This plate hangs under a drone on rubber balls and carries the camera's pan motor. Origin at the middle of the ball pattern, y to the rear, millimetres.

Twelve balls button into 8 mm holes at (±70, ±32), (±69, ±50) and (±50, ±51); their grooves take a 2 mm plate. The motor, 60 across, hangs under it on the axis (0, 14), with M3 threads at (±15, 14), (0, -1) and (0, 29). Leads go down its 12 mm hollow shaft, and its own three 1 mm leads come up at (0, -9). An M3 screw at (0, -38) holds a stop post underneath.

At full thrust the motor and all below it pull down with 30 N. The aircraft has no mass to spare. Dry weather; 2,000 a year.

The balls' grooves fix the thickness at 2 mm, so the question is whether a cheap sheet is strong enough. Each side's balls carry 15 N, on average 63 mm from the centre line. On the centre line the holes leave 55 of 88 mm: at most 15 x 63 / (55 x 2² / 6) = 26 MPa. Phenolic laminate takes that easily, and the soft balls make its flex unimportant.

It is drilled and routed from sheet, which needs no tooling at 2,000 a year. The outline, 158 x 120 mm, follows the balls: four ears, with the sides cut in to x = ±44 and the front and rear edges to y = ±44, to save mass. The front edge still leaves 4.4 mm beyond the stop's hole.

An 18 mm hole clears the leads into the shaft, and a 5 mm one passes the motor's own.

The model, in CadQuery:

```python
"""Lower damper plate."""

import cadquery as cq

PLATE_T = 2
CLEAR = {2: 2.2, 2.5: 2.7, 3: 3.2, 4: 4.3}  # clearance holes, ISO 273 fine
CLAMP_PITCH = 21.2
GIMBAL_SQUARE = [(x * CLAMP_PITCH / 2, y * CLAMP_PITCH / 2) for x in (-1, 1) for y in (-1, 1)]  # M3 on a 30 circle
GIMBAL_CROSS = [(15, 0), (-15, 0), (0, 15), (0, -15)]
LARGE = dict(d=60, h=21, stator=52, stack=6, slots=24, poles=22, shaft=15, bore=12, race=21, width=4, seat=40, foot=GIMBAL_CROSS, face=GIMBAL_SQUARE)
PAN_SEAT_Y = 14
BALL = dict(d=16, gap=15, neck=8, seat=11, flange=14, rim=2.5, wall=1.5)
DAMPER_QUARTER = [(70, 32), (69, 50), (50, 51)]
SPRUNG_QUARTER = [(44, 14), (79, 24), (79, 60), (42, 60), (24, 44)]
PAN_LEAD_Y = 23  # hole over the pan motor's leads
PAN_STOP_R = 52  # from the pan axis forward to the stop post's screw


def quartered(points):
    """The points of one quadrant and their mirror images, in order round the centre."""
    half = [*points, *[(-x, y) for x, y in reversed(points)]]
    return [*half, *[(x, -y) for x, y in reversed(half)]]


plate = (
    cq.Workplane("XY")
    .polyline(quartered(SPRUNG_QUARTER))
    .close()
    .extrude(PLATE_T)
    .edges("|Z")
    .fillet(8)
    .faces(">Z")
    .workplane(origin=(0, 0, 0))
    .pushPoints([(0, PAN_SEAT_Y)])
    .hole(LARGE["bore"] + 6)
    .pushPoints([(0, PAN_SEAT_Y - PAN_LEAD_Y)])
    .hole(5)
    .pushPoints([(x, PAN_SEAT_Y + y) for x, y in (*LARGE["foot"], (0, -PAN_STOP_R))])
    .hole(CLEAR[3])
    .pushPoints(quartered(DAMPER_QUARTER))
    .hole(BALL["neck"])
)

result = plate
```
